The piston rod of a flat air cylinder in a robot gripper also sets the stroke: turned with a key, it screws along a fixed stud and carries the piston with it.

- It runs in a 16 mm bronze bush and a 16 mm O-ring.
- Its front end takes a nut with an M12 x 1 thread, 12 mm long. An M8 stud passes through the nut and reaches 84 mm into the rod.
- From the front end to the piston's front face: 107.9 mm.
- The piston is acetal, 18 mm long, and must not turn with the rod. An M6 x 16 screw holds it from behind, through a spigot whose floor is 3.5 mm thick. The key turns this screw.
- Load: 1,170 N pushing, 1,050 N pulling, at 6 bar.
- No air may pass through the rod.
- 200 a year.

Because the stud must enter it, the rod is hollow from the front: an 11 mm bore, 88 mm deep, with M12 x 1 in its mouth. The bore is blind. About 21 mm of solid metal separates it from the M6 hole at the rear, so no air leaks through.

I turn it from drawn 303 stainless, which resists condensate, and grind the outside to 15.96 mm for bush and seal.

The wall round the M12 thread is the thinnest part of the front: 1,170 / 87 mm² = 13 MPa. At the rear a 10 mm seat carries the piston. Pulling loads its ring round the M6 thread with 1,050 / 50 = 21 MPa.

The seat is 18.1 mm long, 0.1 mm more than the piston. The spigot therefore tightens on the rod and not on the piston, and the rod can turn while the piston stands still. The shoulder presses on the acetal with about 12 MPa.

CAD program (CadQuery, mm):

```python
"""Rod. z = 0 is its open end. The seat is longer than the piston, so the rod can turn in it."""

import math
import cadquery as cq

OPENING = 135
FIT = 0.04                          # running and sliding fits, off the shaft
LEAD = 0.5                          # lead-in chamfers
PITCH = {3: 0.5, 4: 0.7, 5: 0.8, 6: 1, 8: 1.25, 10: 1.5}
CORE = {3: 2.5, 4: 3.3, 5: 4.2, 6: 5, 8: 6.8, 10: 8.5}
REAR_U = 126.5
ROD_V = 27.5
CRANK, CRANK_DROP = 31.5, 19        # closed, the crank points so many degrees below the nose
LOCK_ANGLE = 1.5                    # the stop lies so far past dead centre; the link is drawn as far short of it


def crank_eye(opening):
    turn = math.radians(opening - CRANK_DROP)
    return -CRANK * math.cos(turn), CRANK * math.sin(turn)


def toggle_pin_u(opening):
    u, v = crank_eye(opening)
    return u + math.sqrt(LINK**2 - (ROD_V - v) ** 2)


EYE = crank_eye(0)
LINK = (ROD_V - EYE[1]) / math.cos(math.radians(LOCK_ANGLE))
PIN_U, PIN_OPEN_U = toggle_pin_u(0), toggle_pin_u(OPENING)
STROKE = PIN_OPEN_U - PIN_U
FORK_L = 62
NUT_HEAD = 3
NUT_NECK = 9
BARREL_SEEN = 99
FRONT_CAP_L = 24.5
BARREL_U = REAR_U + FRONT_CAP_L
REAR_CAP_U = BARREL_U + BARREL_SEEN
SOCKET = 1.5
PISTON_L = 18
ROD_D, ROD_THREAD, ROD_PITCH, ROD_TAP, ROD_BORE_L, ROD_END_TAP = 16, 12, 1, 14, 88, 14.5
SEAT_D = 10
SEAT_L = PISTON_L + 0.1
PISTON_U = REAR_CAP_U + SOCKET - PISTON_L - STROKE
ROD_U = PIN_U + FORK_L + NUT_HEAD + NUT_NECK
ROD_L = PISTON_U - ROD_U


def drilled_depth(size, depth):
    return depth + 2 * PITCH[size]


ROD_END = ROD_L + SEAT_L

rod, seat = (ROD_D - FIT) / 2, (SEAT_D - FIT) / 2
result = (
    cq.Workplane("XZ")
    .polyline([(0, 0), (rod - LEAD, 0), (rod, LEAD), (rod, ROD_L - LEAD), (rod - LEAD, ROD_L), (seat, ROD_L),
               (seat, ROD_END - LEAD), (seat - LEAD, ROD_END), (0, ROD_END)])
    .close()
    .revolve(360, (0, 0, 0), (0, 1, 0))
    .faces("<Z").workplane(origin=(0, 0, 0))
    .cboreHole(ROD_THREAD - ROD_PITCH, ROD_THREAD, ROD_TAP, ROD_BORE_L)
    # A blind coarse thread, and its core hole beyond.
    .faces(">Z").workplane(origin=(0, 0, ROD_END))
    .cboreHole(CORE[6], 6, ROD_END_TAP, drilled_depth(6, ROD_END_TAP))
)
```
